Four lift motors each stand on a nylon pod on a drone's boom. We need the piece between motor and pod, 400 a year. With it in place, the motor should lift off upward as a unit.

Everything is measured from the motor's axis.

- **Motor, above:** four M3 threads on a 25 mm circle, at 45° to the boom. Its leads come down 14 mm to one side. They end in a plug that needs a 12.8 mm hole, lined with a nylon bush of 14 mm outside diameter.
- **Pod, below:** a flat deck with a 32 mm opening in the middle. A 14 mm hole under the motor's leads, 14 mm from the axis, runs into it and lets the plug through. Four M3 screws come up through metal sleeves in the deck, at 10 mm along the boom and 17.5 mm across it, to either side. The pod's rim leaves a round seat of 50.4 mm.

The motor pulls up with 39 N, twists with 0.8 N m and gets hot. Nylon softens, so spread both load and heat.

Heat and a soft deck both ask for metal, and all the holes run one way. So this is a disc of aluminium 6061-T6, 50 mm across and 4 mm thick, laser-cut, drilled and tapped, then tumbled.

The motor's screws pass up through 3.4 mm holes. Their heads lie within the deck's 32 mm opening: 12.5 + 2.75 = 15.25 mm from the axis, against 16. The four outer holes are tapped M3 through the full 4 mm, eight turns, so no loose nuts are needed and the screws clamp plate and sleeves together.

Each outer screw carries about 10 N of thrust and, at 20 mm from the axis, 10 N from the torque.

The lead hole is 14.2 mm for the bush. It decides how tight the plate is: the narrowest web, to the nearest motor screw, is 1.4 mm, while the outer holes keep 2 mm. There is also an 8 mm hole in the centre.

The part in build123d (millimetres):

```python
"""Motor plate."""

from functools import cache
from build123d import *

CUT = Mode.SUBTRACT
SIDES = (1, -1)  # left, right
M3_CLEAR = 3.4
PLATE_D, PLATE_T, PLATE_SCREWS = 50, 4, [(a * 10, b * 17.5) for a in SIDES for b in SIDES]
MOTOR_PCD = 25
MOTOR_LEAD_R = 14
LEAD_BUSH_HOLE = 14.2


def square(pcd):
    """Four places on a circle, at 45 degrees."""
    return [(a * pcd / 8 ** 0.5, b * pcd / 8 ** 0.5) for a in SIDES for b in SIDES]


@cache
def make_motor_plate():
    """Spreads the motor's load and heat over the pod's deck"""
    with BuildPart() as plate:
        with BuildSketch():
            Circle(PLATE_D / 2)
            Circle(4, mode=CUT)
            with Locations((0, MOTOR_LEAD_R)):
                Circle(LEAD_BUSH_HOLE / 2, mode=CUT)
            with Locations(*square(MOTOR_PCD)):
                Circle(M3_CLEAR / 2, mode=CUT)
            with Locations(*PLATE_SCREWS):
                Circle(1.5, mode=CUT)  # M3
        extrude(amount=PLATE_T)
    return plate.part


result = make_motor_plate()
```
